Between a prosthetic hand's front forearm band and the wearer's skin we need a cushion. All sizes are in mm from the wrist axis, with X toward the fingers and Z out of the back of the arm.

It lines the band from X −62 to −20. At X −62 the surface it lies on is 58.4 wide, from Z −17.2 to 29, with corners of R21. Toward the front a wedge lowers the back steadily, to Z 23 at X −20, where the upper corners are R18; width and underside stay the same. The wedge stops at X −55 and short of the sides, with an edge 1 to 2 mm thick, and from there the pad runs straight on to the band, which it meets at X −62 and at the sides. It is glued to both. The band is open by 4 mm in the middle of the palm side, so that it can be drawn tight. In hard use up to 115 N presses on the back of the arm. The pad is worn all day against sweating skin. 200 a year.

Skin and sweat call for closed-cell foam, which doesn't soak. I make it 1.5 mm thick. 115 N spread over about 55 × 42 mm of the arm's back is 0.05 MPa on average, and more at the front edge, which the pad has to soften. If the wedge, which backs about 1600 mm² of the pad, takes it all, it is 0.07 MPa.

Between the wedge's edge and the band the pad spans a hollow up to 2 mm deep. The arm presses the foam into it, and then feels the wedge's edge through 1.5 mm of foam. That edge must be rounded by 0.5 mm, and a day's wear has still to show that it leaves no sore mark.

The pad covers the band's full 42 mm and stops at the same 4 mm gap, so that it doesn't bunch when the band is tightened. Because the back drops by 6 mm toward the wrist, the front edge is about 9 mm shorter than the rear one. A straight strip would wrinkle there. The laser cuts the developed outline flat, and the piece is rolled warm over a form of the forearm. It has no holes.

The model, in CadQuery:

```python
"""Front pad."""

import math
import cadquery as cq

FOREARM_HALF, FOREARM_LOW, FOREARM_HIGH, FOREARM_R = 30.2, -18.2, 30, 22
BAND_FRONT, BAND_SEAM = -20, -62
BAND_T, PAD_T, BAND_GAP = 1, 1.5, 4
SADDLE_RISE = 6  # at the band's front, where the padded bore is 154 round; it is 164 at the seam


def polar(r, angle, about=(0, 0)):
    return about[0] + r * math.cos(math.radians(angle)), about[1] + r * math.sin(math.radians(angle))


def pad_section(plane, drop=0.0):
    """Round the forearm under the band, lower by drop on the back, and open on the palm side."""
    outer, inner = FOREARM_R - BAND_T, FOREARM_R - BAND_T - PAD_T
    low_y, low_z = FOREARM_HALF - FOREARM_R, FOREARM_LOW + FOREARM_R
    high_y, high_z = low_y + drop / 2, FOREARM_HIGH - FOREARM_R - drop / 2
    corners = [  # centre, start angle, how much tighter the bend is
        ((low_y, low_z), -90, 0),
        ((high_y, high_z), 0, drop / 2),
        ((-high_y, high_z), 90, drop / 2),
        ((-low_y, low_z), 180, 0)]

    sketch = plane.moveTo(BAND_GAP / 2, low_z - outer)
    for centre, angle, tighter in corners:
        r = outer - tighter
        sketch = sketch.lineTo(*polar(r, angle, centre)).threePointArc(
            polar(r, angle + 45, centre), polar(r, angle + 90, centre))
    sketch = sketch.lineTo(-BAND_GAP / 2, low_z - outer).lineTo(-BAND_GAP / 2, low_z - inner)
    for centre, angle, tighter in reversed(corners):
        r = inner - tighter
        sketch = sketch.lineTo(*polar(r, angle + 90, centre)).threePointArc(
            polar(r, angle + 45, centre), polar(r, angle, centre))
    return sketch.lineTo(BAND_GAP / 2, low_z - inner).close()


seam = pad_section(cq.Workplane("YZ", origin=(BAND_SEAM, 0, 0)))
front = pad_section(seam.workplane(offset=BAND_FRONT - BAND_SEAM), SADDLE_RISE)

result = front.loft(ruled=True)
```
